Between the floor and the top edge of a wire basket, jars need something to lean against, and the uprights need tying together. Design that piece.

Six uprights of 5 mm wire stand in two rows: at y -5 in front and y 532 behind, each at x 0 and ±93.5. The basket floor is at z -2, measured from the slides' centre line. The top edge is 5 mm wire, centred at z 86 on a loop 250 mm wide; at the front it comes down to z 56. The slides beside the floor reach up to z 21 and start 120 mm from the middle. The frame's legs are 271 mm apart inside.

It is resistance welded and chrome plated with the basket. One bending radius, please. 60,000 a year.

A level loop inside the uprights does both jobs, since at front and back goods then push it against the uprights and don't pull on the welds. It is S355 wire, CNC bent and butt welded. At 4 mm it is thinner than the uprights, as it only steadies goods.

The centre line measures 250 × 528 mm, so the wire touches the inner faces of both rows. The model overlaps them by only 0.04 mm; at the welds the wire sinks in some tenths. The width matches the top edge, which makes the sides upright. That carries it out over the slides, so it has to lie above them: at z 39 its underside clears them by 16 mm.

That height also splits the side into two nearly equal openings, 39 mm below and 42 mm above, and leaves 12 mm under the low front edge. Small packets can still slip through at the sides.

The corners have a 10 mm centre-line radius, which is 8 mm inside, twice the wire.

The model, in CadQuery:

```python
"""Lower waist rim."""

import cadquery as cq

LOWER = 0
BASKET_YS, BASKET_WS = ((-5, 532), (-1, 514)), (250, 240)  # front and back, width
RIM_R = 10
WAIST_D, WAIST_Z = 4, 39
SUPPORT_D = 5
SET_DOWN = 0.04  # overlap in the model; real wires sink in some tenths at a weld

inset = (SUPPORT_D + WAIST_D) / 2 - SET_DOWN
x, front, back = BASKET_WS[LOWER] / 2, BASKET_YS[LOWER][0] + inset, BASKET_YS[LOWER][1] - inset

line = (
    cq.Workplane("XY", origin=(0, 0, WAIST_Z))
    .moveTo(-x, back - RIM_R)
    .lineTo(-x, front + RIM_R)
    .tangentArcPoint((RIM_R, -RIM_R))
    .lineTo(x - RIM_R, front)
    .tangentArcPoint((RIM_R, RIM_R))
    .lineTo(x, back - RIM_R)
    .tangentArcPoint((-RIM_R, RIM_R))
    .lineTo(-x + RIM_R, back)
    .tangentArcPoint((-RIM_R, -RIM_R))
    .close()
)

result = (
    cq.Workplane("XZ", origin=(-x, back - RIM_R, WAIST_Z))
    .circle(WAIST_D / 2)
    .sweep(line)
)
```
